If a tube breaks in the centrifuge, its contents must stay in the bucket until that is opened in a safety cabinet. Your part closes the bucket, and the user must see a breakage before opening it.

Heights count from the bucket's pivot axis. A flat collar lies at 22 mm. Above it the neck is 90 mm across, with an 87 x 2 mm O-ring in a groove of 87.3 mm floor diameter from 23 to 25.7 mm, then an M90 x 1.5 thread up to 31 mm. Inside, stoppers reach 30 mm high out to a radius of 41.5 mm, and a thin central stem reaches 49 mm.

The bucket swings through a bay in the rotor. The bay's back is 68 mm from the pivot axis in the middle, but only 44 mm at 40 mm to either side. At speed the cap feels 900 to 1,800 g, towards the collar. Gloved hands, ethanol, 121 °C autoclave; 3,200 a year.

Clear, and fit for repeated autoclaving at 121 °C: that points to polysulfone, and 3,200 a year justify an injection mould with a core that unscrews.

Because the cap swings about the pivot, its top is a dome centred there, 57 mm in outside radius. At 40 mm off the middle it reaches 41 mm, or 42 over the ribs, inside the bay's 44. The wall is 2.2 mm, and the room inside clears stem and stoppers.

The foot stops on the collar, so the field presses the cap onto solid metal and not onto the thread. A smooth bore of 90.7 mm faces the O-ring. The gap is (90.7 - 87.3) / 2 = 1.7 mm and squeezes the 2 mm cord by 15%. The ring seals radially, so the seal does not depend on how hard the cap is tightened. A short flare at the mouth leads the ring in, and the thread starts above it.

Thirty-six ribs give gloves a grip. The top carries a 17 mm hexagon, cored out to keep the walls even.

CAD program (build123d, mm):

```python
"""Bucket cap. Its foot stops on the bucket's collar; its dome is centred on the pivot, and swings through the yoke."""

from build123d import *

CUT = Mode.SUBTRACT
COLLAR_TOP = 22
NECK_D = 90
GLAND_BORE = 90.7
GLAND_Z = (COLLAR_TOP + 1, COLLAR_TOP + 3.7)
CAP_R, CAP_WALL, CAP_TOP, CAP_HEX, CAP_RIBS = 57, 2.2, 59, 17, 36
CAP_THREAD = GLAND_Z[1]  # below it, the seal's bore
CAP_RIB = [(46.5, COLLAR_TOP), (48.8, COLLAR_TOP), (48.5, 32, 4), (43, 39, 10), (37, 43), (37, 40)]


def rods(d, z0, z1, points=((0, 0),), plane=Plane.XY, d1=None):
    """Cylinders, or cones from d to d1, that stand square to a plane at points of it."""
    seats = [Plane(plane.from_local_coords((x, y, z0)), plane.x_dir, plane.z_dir) for x, y, *_ in points]
    return [Solid.make_cone(d / 2, d1 / 2, z1 - z0, s) if d1 else Solid.make_cylinder(d / 2, z1 - z0, s) for s in seats]


def rounded(points):
    """A face from corners (x, y) or (x, y, radius)."""
    face = Face(Wire.make_polygon([p[:2] for p in points]))
    for x, y, radius in (p for p in points if len(p) == 3):
        face = face.fillet_2d(radius, [face.vertices().sort_by_distance((x, y, 0))[0]])
    return face if face.normal_at().Z > 0 else -face


def turned(profile, solid=False):
    """A profile of (r, z) corners revolved about z; solid closes it on the axis."""
    with BuildPart() as body:
        with BuildSketch(Plane.XZ):
            add(rounded([(0, profile[0][1]), *profile, (0, profile[-1][1])] if solid else profile))
        revolve()
    return body.part


skirt, foot = GLAND_BORE / 2 + CAP_WALL, COLLAR_TOP
with BuildPart() as cap:
    Sphere(CAP_R)
    add(turned([(skirt + 0.2, foot), (skirt - 0.6, CAP_TOP)], solid=True), mode=Mode.INTERSECT)
    with BuildSketch(Plane.XY.offset(CAP_TOP - 6)):
        RegularPolygon(CAP_HEX / 2, 6, major_radius=False)
    extrude(amount=6, taper=2)
    with BuildPart(mode=Mode.PRIVATE) as rib:
        extrude(Plane.XZ * rounded(CAP_RIB), 1, both=True)
        extrude(Plane.YZ * rounded([(-0.8, foot), (0.8, foot), (0.45, 45), (-0.45, 45)]), CAP_R, mode=Mode.INTERSECT)
    with PolarLocations(0, CAP_RIBS):
        add(rib.part)
    with BuildPart(mode=CUT):
        Sphere(CAP_R - CAP_WALL)
        add(rods(NECK_D, foot, CAP_TOP), mode=Mode.INTERSECT)
        add(turned([(GLAND_BORE / 2 + 0.5, foot), (GLAND_BORE / 2, foot + 1), (GLAND_BORE / 2 - 0.03, CAP_THREAD)], solid=True))
        add(rods(CAP_HEX - 4, CAP_TOP - 10, CAP_TOP - CAP_WALL, d1=CAP_HEX - 5))

result = cap.part
```
